Please design the sheet for a servo motor's stator core: 206 to a stack of 72.1 mm, 1.65 million a year. The sheets carry a bonding varnish and are baked into one pack before winding. Datum is the axis, with one tooth on +x.

The stack is shrunk into an aluminium housing bored 92 H6, heated to 180 °C for fitting. Both later run at 115 to 120 °C, and the fit must still hold against 18.3 N m. Inside turns an eight-pole rotor, 44.6 mm across, at up to 4000 rpm.

There are twelve teeth, each with its own coil of 0.8 mm wire, laid by a needle 2.2 mm wide that enters from the bore. Plastic discs at both ends press six 1.56 mm pegs into the core at radius 43.3, at 30° and every 60° on. The winding machine and the housing fixture need a mark on the outside to clock the stack.

At 4000 rpm eight poles reverse the field at 267 Hz, so core loss matters. The stack and sheet count give 0.35 mm, and M270-35A is a low-loss grade in that thickness. A progressive die stamps each layer as one closed ring, which keeps the bore round without joints.

Teeth are 7.5 mm wide. The yoke is 3.75 mm at its thinnest, since each side carries half a tooth's flux. Slot mouths of 3 mm let the needle through. The 45.6 mm bore leaves 0.5 mm to the rotor.

The outside is 92.18 mm. At 180 °C the housing opens by 0.34 mm and the stack drops in. At running temperature about 0.06 mm of interference remains even in the largest H6 seat.

The 1.5 mm peg holes and the round clocking groove lie behind teeth, where the yoke is deepest.

The part in build123d (millimetres):

```python
"""Stator lamination."""

from functools import cache
from math import cos, radians, sin, tan
from build123d import *

TEETH = 12
SHEET = 0.35
STATOR, SHRINK_FIT, STATOR_BORE = 92, 0.18, 45.6
TOOTH, SHOE, YOKE, SLOT_GAP, SLOT_R, APEX_R = 7.5, 23.9, 41, 3, 0.5, 3
PEG = 1.5
PEG_AT = 43.3
BACK_GROOVE, BACK_GROOVE_AT = 3, 46.5  # clocks the core on the winder and in the housing


def polar(radius, angle):
    return radius * cos(radians(angle)), radius * sin(radians(angle))


def slope(length, angle):
    return length * tan(radians(angle))


def outline(*corners):
    """A closed outline through (x, y) or (x, y, corner radius)."""
    with BuildSketch() as sketch:
        Polygon(*[c[:2] for c in corners], align=None)
        for x, y, radius in (c for c in corners if len(c) > 2):
            fillet(sketch.vertices().sort_by_distance((x, y, 0))[0], radius)
    return sketch.sketch


def turned(point, angle):
    return tuple(Vector(*point).rotate(Axis.Z, angle))[:2]


def both_sides(side, yoke, radius):
    """The corners of a slot, between the tooth on +x and the next, from those of one side."""
    mirrored = [(*turned((x, -y), 360 / TEETH), *r) for x, y, *r in side[::-1]]
    return [*side, (yoke, slope(yoke, 180 / TEETH), radius), *mirrored]


def slot_corners():
    mouth = lambda x: (x, slope(x, 180 / TEETH) - SLOT_GAP / 2 / cos(radians(180 / TEETH)))
    return both_sides([mouth(STATOR_BORE / 2 - 3), (*mouth(SHOE), 0.25), (SHOE, TOOTH / 2, SLOT_R), (YOKE, TOOTH / 2, SLOT_R)], YOKE, APEX_R)


def peg_holes():
    """Behind every other tooth."""
    return [polar(PEG_AT, k * 360 / TEETH) for k in range(1, TEETH, 2)]


@cache
def slotted_ring():
    with BuildSketch() as ring:
        Circle((STATOR + SHRINK_FIT) / 2)
        Circle(STATOR_BORE / 2, mode=Mode.SUBTRACT)
        with PolarLocations(0, TEETH):
            add(outline(*slot_corners()), mode=Mode.SUBTRACT)
    return ring.sketch


with BuildPart() as lamination:
    with BuildSketch():
        add(slotted_ring())
        with Locations((BACK_GROOVE_AT, 0)):
            Circle(BACK_GROOVE / 2, mode=Mode.SUBTRACT)
        with Locations(*peg_holes()):
            Circle(PEG / 2, mode=Mode.SUBTRACT)
    extrude(amount=SHEET)

result = lamination.part
```
